In a 230 V panelboard three copper bars, 20 mm wide, 35 mm apart and level on top, feed breakers on both sides; this part joins one outer bar, tapped M5, to one pole on each side, must serve either outer bar, and is needed 26,000 times a year. From the middle bar's centreline and the bars' tops, the breakers' faces stand at ±81 mm, each with a mouth 9.2 mm wide and a screw clamp that reaches to 93.25 mm and presses the conductor up against a plate at +2 mm. Rows are 18 mm apart and alternate in phase, with at least 8 mm of air between phases; each pole draws 32 A, and a 6 kA branch fault, about 9 kA at its peak, goes out by one row and back by the next, while larger faults, up to the supply's 25 kA, are left to a type test.

Both tips and the foot must lie level with the bars' tops, and the clamp plates stand 2 mm higher, so 2 mm copper strip fits without shims or extra bends. The foot sits 35 mm off centre while the tips end at ±92.5 mm, so the same link turned round serves the other outer bar. Between them it rises and passes 12 mm over the other two bars.

A width of 10 mm leaves 18 - 10 = 8 mm between rows. The tips narrow to 8 mm to enter the 9.2 mm mouths, and there carry 32 / (8 x 2) = 2 A/mm².

At the 9 kA peak neighbouring links repel with 2×10⁻⁷ × 9,000² / 0.018 = 900 N/m. Over the 0.12 m from screw to clamp, taken as free to turn at both, wL²/8 gives 1.6 N·m, or about 50 MPa in the 10 x 2 mm section.

At 26,000 a year a progressive die pays: it pierces the 5.3 mm screw hole, notches the tips and forms the bends, whose inside radius equals the thickness.

The model, in build123d:

```python
"""Outer cross link."""

from math import acos, atan2, cos, degrees, radians, sin, tan
from build123d import *

SIDES = (-1, 1)
PHASE_PITCH = 35
LINK_HOLE = 5.3
LINK_W, LINK_T, LINK_TIP_W, LINK_RISE = 10, 2, 8, 12
LINK_END, LINK_NECK, LINK_KNEE, LINK_FOOT, LINK_RAMP = 92.5, 80, 65, 10, 6


def polar(r, angle):
    return Vector(r * cos(radians(angle)), r * sin(radians(angle)))


def heading(v):
    return degrees(atan2(v.Y, v.X))


def outline(points, plane=Plane.XY):
    """A sketch inside these corners; a third number is a corner's radius."""
    if sum(a[0] * b[1] - a[1] * b[0] for a, b in zip(points, points[1:] + points[:1])) < 0:
        points = points[::-1]
    corners, edges, ends = [Vector(*p[:2]) for p in points], [], []
    for k, (p, given) in enumerate(zip(corners, points)):
        if len(given) < 3:
            ends.append((p, p))
            continue
        u, v = (corners[k - 1] - p).normalized(), (corners[(k + 1) % len(corners)] - p).normalized()
        r, half = given[2], acos(u.dot(v)) / 2
        ends.append((p + u * (r / tan(half)), p + v * (r / tan(half))))
        edges.append(Edge.make_three_point_arc(ends[-1][0], p + (u + v).normalized() * (r / sin(half) - r), ends[-1][1]))
    edges += [Edge.make_line(a[1], b[0]) for a, b in zip(ends, ends[1:] + ends[:1]) if (a[1] - b[0]).length > 1e-6]
    face = Face(Wire(edges))
    return plane * (face if face.normal_at().Z > 0 else -face)


def folded(path, t, r, plane=Plane.XY):
    """The section of a sheet t thick whose middle follows the path, with inside radius r at each bend."""
    points = [Vector(*p) for p in path]
    ways = [heading(b - a) for a, b in zip(points, points[1:])]
    sides = {1: [], -1: []}
    for p, before, after in zip(points, ways[:1] + ways, ways + ways[-1:]):
        bend = (after - before + 180) % 360 - 180
        for side, corners in sides.items():
            q = p + polar(t / 2 / cos(radians(bend / 2)), before + bend / 2 + side * 90)
            corners.append((q.X, q.Y, r if bend * side > 0 else r + t) if abs(bend) > 1e-6 else (q.X, q.Y))
    return outline(sides[-1] + sides[1][::-1], plane)


def both_sides(half):
    """A path or outline from its right half."""
    return [(-p[0], *p[1:]) for p in half[::-1]] + list(half)


CUT = Mode.SUBTRACT


def link_path(foot):
    """A cross link dips to its own bar, at x = foot, and bridges the other two."""
    low, high = LINK_T / 2, LINK_T / 2 + LINK_RISE
    ends = both_sides([(LINK_KNEE, high), (LINK_KNEE + LINK_RISE, low), (LINK_END, low)])
    return ends[:3] + [(foot + x, z) for x, z in both_sides([(LINK_FOOT, low), (LINK_FOOT + LINK_RAMP, high)])] + ends[3:]


foot = -PHASE_PITCH

with BuildPart() as link:
    extrude(folded(link_path(foot), LINK_T, LINK_T, Plane.XZ), LINK_W / 2, both=True)
    for sx in SIDES:  # the tips are narrowed to enter the cage clamps
        for sy in SIDES:
            extrude(outline([(sx * x, sy * y) for x, y in ((LINK_NECK - 1, LINK_W / 2), (LINK_NECK, LINK_TIP_W / 2), (LINK_END, LINK_TIP_W / 2), (LINK_END, LINK_W / 2))]), LINK_T, mode=CUT)
    with Locations((foot, 0)):
        Hole(LINK_HOLE / 2)

result = link.part
```
